Each arm has two valve packs, and each pack is built on one of these blocks, so 24 are needed a year. Four servo valves with lock valves under them, ISO 10372 size 01, stand in a row on the front face; each is 32 mm wide and has four ports on a 12.2 mm circle and four M4 screws on 23.8 × 26.2 mm. Pressure and return, at up to 210 bar and 19 L/min, must be able to enter at either end through 9/16-18 UNF ports. Eight 7/16-20 UNF service hoses leave from the back, and a socket spanner must fit over each hose end. From the centre of the front face, an oil-filled cover of 180 × 66 mm takes M5 screws at (±84.5, ±27.5), a circuit board's standoffs take M3 at (±74, ±21), and the supporting plate's M6 screws enter the back at (±78, ±26). The block's edges lie in sea water.

All the oil paths must be straight drillings that a mill can reach. I use a 180 × 66 × 32 mm block of 6061-T6, anodised, with the valves at 34 mm pitch.

Two 8 mm galleries run the whole length, 19 mm below the valve face, and end in main ports on both sides. At 19 L/min the oil moves at 6.3 m/s. Each valve's pressure and return holes break into their inner sides.

The two service holes of a valve are only 12.2 mm apart, too close for two hose ends. So 4 mm cross drillings, 10 mm below the face, lead one to each side, and the ports form two rows, 45 mm apart, with 34 mm between neighbours. The cross drillings pass over the galleries with 3 mm of metal between. Their open ends are closed by M6 sealing plugs.

The model, in CadQuery:

```python
"""Manifold."""

import math
import cadquery as cq


def grid(us, vs):
    return [(u, v) for u in us for v in vs]


PORT, MAIN_PORT = 11.11, 14.29  # 7/16-20 and 9/16-18 UNF, SAE J1926-1
PORT_SEAT, PORT_SEAT_ANGLE = {PORT: 12.45, MAIN_PORT: 15.7}, 12  # the cone for the stud's O-ring
PITCH = {3: 0.5, 4: 0.7, 5: 0.8, 6: 1, PORT: 1.27, MAIN_PORT: 1.411}
PORT_DEPTH, OILWAY = {PORT: 11.5, MAIN_PORT: 12.7}, 4
PACK = (180, 66)
MANIFOLD_THICK = 32
STATIONS, VALVE_PORT_R, VALVE_SCREWS = (-51, -17, 17, 51), 6.1, grid((-11.9, 11.9), (-13.1, 13.1))  # ISO 10372 size 01
GALLERIES, MAIN_PORTS = grid((-10.5, 10.5), (-19,)), grid((-12.7, 12.7), (-19,))  # pressure, return
SERVICE_ROW, CROSS_WAY = 22.5, -10  # two rows of ports, so that a socket spanner goes over each
SERVICE_PORTS = [(x + side * VALVE_PORT_R, side * SERVICE_ROW) for x in STATIONS for side in (-1, 1)]
PACK_SCREWS, COVER_SCREWS, STANDOFFS = grid((-78, 78), (-26, 26)), grid((-84.5, 84.5), (-27.5, 27.5)), grid((-74, 74), (-21, 21))


def bore(face, spots, steps):
    """Cutters for a stepped hole of (diameter, depth) under each spot of a face."""
    profile = [(0, -steps[0][1]), *[(d / 2, -depth) for d, depth in steps], (0, -steps[-1][1])]
    cutter = cq.Workplane("XZ").polyline(profile).close().revolve(360, (0, 0, 0), (0, 1, 0)).val()
    return face.pushPoints(spots).eachpoint(lambda place: cutter.moved(place), True)


def tap_drill(d):
    return round((d - PITCH[d]) * 10 + 0.01) / 10


def thread_steps(d, depth, start=0):
    return [(d, start), (d, depth), (tap_drill(d), depth), (tap_drill(d), depth + round(2 * PITCH[d], 1))]


def port_steps(d):
    """SAE J1926-1: the O-ring's cone, the thread and its core."""
    cone = (PORT_SEAT[d] - d) / 2 / math.tan(math.radians(PORT_SEAT_ANGLE))
    return [(PORT_SEAT[d], 0), *thread_steps(d, PORT_DEPTH[d], cone)]


def behind(steps, way, depth):
    """The steps of a port or plug, with the drilling behind it."""
    return [*steps, (way, steps[-1][1]), (way, depth)]


length, width = PACK

# the outward faces; the left, back and bottom ones take their coordinates as (z, y), (z, x) and (y, x)
top = cq.Workplane("XY")
bottom = cq.Workplane("YX", origin=(0, 0, -MANIFOLD_THICK))
right = cq.Workplane("YZ", origin=(length / 2, 0, 0))
left = cq.Workplane("ZY", origin=(-length / 2, 0, 0))
front = cq.Workplane("XZ", origin=(0, -width / 2, 0))
back = cq.Workplane("ZX", origin=(0, width / 2, 0))

# block, with the drillings down from the valves
part = (
    cq.Workplane("XY")
    .rect(length, width)
    .extrude(-MANIFOLD_THICK)
    .edges("|Z")
    .fillet(4)
    .pushPoints(grid(STATIONS, (-VALVE_PORT_R, VALVE_PORT_R)))
    .hole(3.5, 22)
    .pushPoints([(x, 0) for x, _ in SERVICE_PORTS])
    .hole(3.5, 2.5 - CROSS_WAY)
)

# galleries and main ports
part = (
    part.cut(right.pushPoints(GALLERIES).circle(8 / 2).extrude(-length))
    .cut(bore(right, MAIN_PORTS, port_steps(MAIN_PORT)))
    .cut(bore(left, [(z, y) for y, z in MAIN_PORTS], port_steps(MAIN_PORT)))
)

# the plugged drillings that lead from the valves, over a gallery, to one row of service ports
cross_way = behind(thread_steps(6, 7), OILWAY, width / 2 + 2.5)
part = (
    part.cut(bore(front, [(x, CROSS_WAY) for x, y in SERVICE_PORTS if y < 0], cross_way))
    .cut(bore(back, [(CROSS_WAY, x) for x, y in SERVICE_PORTS if y > 0], cross_way))
)

# service ports
service_port = behind(port_steps(PORT), 3.5, MANIFOLD_THICK + CROSS_WAY + 0.5)
part = part.cut(bore(bottom, [(y, x) for x, y in SERVICE_PORTS], service_port))

# tapped holes
part = (
    part.cut(bore(top, [(x + u, v) for x in STATIONS for u, v in VALVE_SCREWS], thread_steps(4, 6.2)))
    .cut(bore(top, COVER_SCREWS, thread_steps(5, 13)))
    .cut(bore(top, STANDOFFS, thread_steps(3, 7)))
    .cut(bore(bottom, [(y, x) for x, y in PACK_SCREWS], thread_steps(6, 10)))
)

result = part
```
